Closing cover under a micro servo's control board. Origin: mid-length, mid-thickness, the cover's underside. 4,000 a year.

- It meets the layer above at z 3.5, outline 22 × 8 with R1 corners. A rim with R3.52 ends, centred at x -6.3 and 6, comes down from there to z 2.6.
- It supports a board 0.8 mm thick, underside z 1.7, with an R3.45 end about x 6 and a straight end at x -3.2.
- Sensor pins stand through the board to z 1.2.
- A Ø6 motor at x -6.3 passes right through. Two 0.8 mm wires run up beside it to the board at x -2.2, y ±0.7.
- Three lead wires drop from the board at x 7.9, 1.2 mm apart; their 1.6 mm square contacts are already crimped on.
- Four M1 screws at (±10, ±3) end at z 1.9 and hold in this piece. The shop's taps begin at M1.6.

I mill the cover from 6061-T6: it must hold screw threads beside a room with walls of only 0.45 mm.

The room has two steps. The upper one, R3.55, takes the rim with 0.03 mm of play and has a lead-in at its mouth. The lower one, R3.05, leaves a ledge at z 1.7 that carries the board by 0.4 mm of its edge. A floor of 0.5 mm leaves 0.7 mm under the sensor pins.

The motor passes a 6.1 mm hole. A 2.8 mm wide notch runs from it for the motor wires. The lead's slot, 3.7 × 1.7 mm, passes the contacts one after another.

The screws form their own thread in 0.9 mm holes, 2.4 mm deep, with 1.6 mm engaged and 0.8 mm free below the tips. A 0.25 mm chamfer runs round the underside.

The model, in FreeCAD:

```python
"""Bottom cover."""

import math
import FreeCAD as App
import Part
from FreeCAD import Vector

LENGTH = 22
WIDTH = 8
CORNER_R = 1
LOWER_JOINT = 3.5
SCREW_X = LENGTH / 2 - CORNER_R
SCREW_Y = WIDTH / 2 - CORNER_R
OUTPUT_X = 6
LEAD_IN = 0.3  # length of the lead-in at the mouth of the board room
LEAD_ANGLE = 30
LEAD_WIDTH = LEAD_IN * math.tan(math.radians(LEAD_ANGLE))
COVER_EDGE = 0.25
MESHES = [(0.15, 13, 39), (0.15, 12, 40), (0.15, 13, 39), (0.15, 12, 40), (0.2, 12, 33)]  # the servo's gears, whose centre distances place the motor: module, pinion, wheel, from the motor on
CENTRES = [module * (pinion + wheel) / 2 for module, pinion, wheel in MESHES]
PIN_B_X = OUTPUT_X - CENTRES[4]
PIN_A_X = PIN_B_X - CENTRES[3]
MOTOR_X = PIN_A_X - CENTRES[0]
ROOM_R = 3.55  # half the width of the board room
FLOOR = 0.5
SUMP_R = 3.05  # room under the board, and the motor's way through the cover
NOTCH_X = -2.9  # centre of the notch for the motor leads
NOTCH_WIDTH = 2.8
LEAD_X = 7.9
LEAD_SLOT = (3.7, 1.7)  # passes the crimped contacts, one after another
SCREW_PILOT = 0.9  # the screws form their own thread, as taps begin at M1.6
SCREW_PILOT_DEPTH = 2.4
BOARD_Z = 1.7
SCREWS = [(sx * SCREW_X, sy * SCREW_Y) for sx in (-1, 1) for sy in (-1, 1)]
UP = Vector(0, 0, 1)


def stadium(x0, x1, radius, z):
    """A round-ended outline between two centres on the x axis."""
    return Part.Wire([
        Part.makeCircle(radius, Vector(x1, 0, z), UP, -90, 90),
        Part.makeLine(Vector(x1, radius, z), Vector(x0, radius, z)),
        Part.makeCircle(radius, Vector(x0, 0, z), UP, 90, 270),
        Part.makeLine(Vector(x0, -radius, z), Vector(x1, -radius, z)),
    ])


def room(x0, x1, radius, z, height):
    """A round-ended room that stands on z."""
    return Part.Face(stadium(x0, x1, radius, z)).extrude(UP * height)


def mouth(x0, x1, radius, z):
    """The lead-in of a round-ended room that opens at z and runs down from there."""
    return Part.makeLoft([
        stadium(x0, x1, radius, z - LEAD_IN),
        stadium(x0, x1, radius + LEAD_WIDTH, z),
    ], True, True)


cover = Part.makeBox(LENGTH, WIDTH, LOWER_JOINT, Vector(-LENGTH / 2, -WIDTH / 2, 0))
cover = cover.makeFillet(CORNER_R, [e for e in cover.Edges if e.BoundBox.ZLength > LOWER_JOINT / 2])
cover = cover.makeChamfer(COVER_EDGE, [e for e in cover.Edges if e.CenterOfMass.z < 0.001])

# Board room, with a ledge for the board's rim
cover = cover.cut(room(MOTOR_X, OUTPUT_X, ROOM_R, BOARD_Z, LOWER_JOINT))
cover = cover.cut(mouth(MOTOR_X, OUTPUT_X, ROOM_R, LOWER_JOINT))
cover = cover.cut(room(MOTOR_X, OUTPUT_X, SUMP_R, FLOOR, BOARD_Z))

# Ways out for the motor, its leads and the three-core lead
cover = cover.cut(Part.makeCylinder(SUMP_R, FLOOR, Vector(MOTOR_X, 0, 0)))
cover = cover.cut(room(MOTOR_X, NOTCH_X, NOTCH_WIDTH / 2, 0, FLOOR))
slot_length, slot_width = LEAD_SLOT
slot_x = (slot_length - slot_width) / 2
lead_slot = room(-slot_x, slot_x, slot_width / 2, 0, FLOOR)
lead_slot.rotate(Vector(0, 0, 0), UP, 90)
lead_slot.translate(Vector(LEAD_X, 0, 0))
cover = cover.cut(lead_slot)

for x, y in SCREWS:
    cover = cover.cut(Part.makeCylinder(SCREW_PILOT / 2, SCREW_PILOT_DEPTH, Vector(x, y, LOWER_JOINT - SCREW_PILOT_DEPTH)))

result = cover.removeSplitter()
Part.show(result)
```
